A level sensor has to be screwed into the side of a thin pellet bin. The bin's wall is too thin for a thread, so this part provides one.

- The bin is a stainless tube, 108 mm outside with a 2 mm wall, and has a 25 mm hole in its side.
- The sensor has an M18×1 thread and a lock nut, 24 mm across flats. With the nut seated, its face is 26 mm ahead of the nut and must stand 10 mm inside the wall.
- It is fixed for good, from outside, and must leave no slot inside where pellet dust collects.
- It travels with a robot's wrist, so the sensor must not work loose.
- 12 a year.

The sensor's reach sets the height. Its face should lie 12 mm below the tube's outer surface, and 26 − 12 leaves 14 mm for the boss outside.

A spigot of 24.9 mm locates it in the hole. The wall is only 2 mm thick, but the tube curves away: at the spigot's sides its inner surface lies 3.5 mm below the crown. The spigot is therefore 4 mm long, which fills the hole all round.

Outside, the collar is 28 mm in diameter, just covering the corners of the 24 mm nut and leaving an edge to weld. The M18×1 thread runs through all 18 mm, so the nut can lock the sensor firmly. It is turned and tapped from 304, the same steel as the bin, and passivated with it after welding.

The model, in OpenSCAD:

```openscad
// Sensor boss.

$fn = 96;

LEVEL_M = 18;
LEVEL_BOSS = [25, 4, 14];

d = LEVEL_BOSS[0];
spigot = LEVEL_BOSS[1];
height = LEVEL_BOSS[2];
chamfer = 0.5;

module boss() {
    rotate_extrude()
        polygon([
            [LEVEL_M / 2, -spigot],
            [(d - 0.1) / 2, -spigot],
            [(d - 0.1) / 2, 0],
            [(d + 3) / 2, 0],
            [(d + 3) / 2, height - chamfer],
            [(d + 3) / 2 - chamfer, height],
            [LEVEL_M / 2, height]
        ]);
}

boss();
```
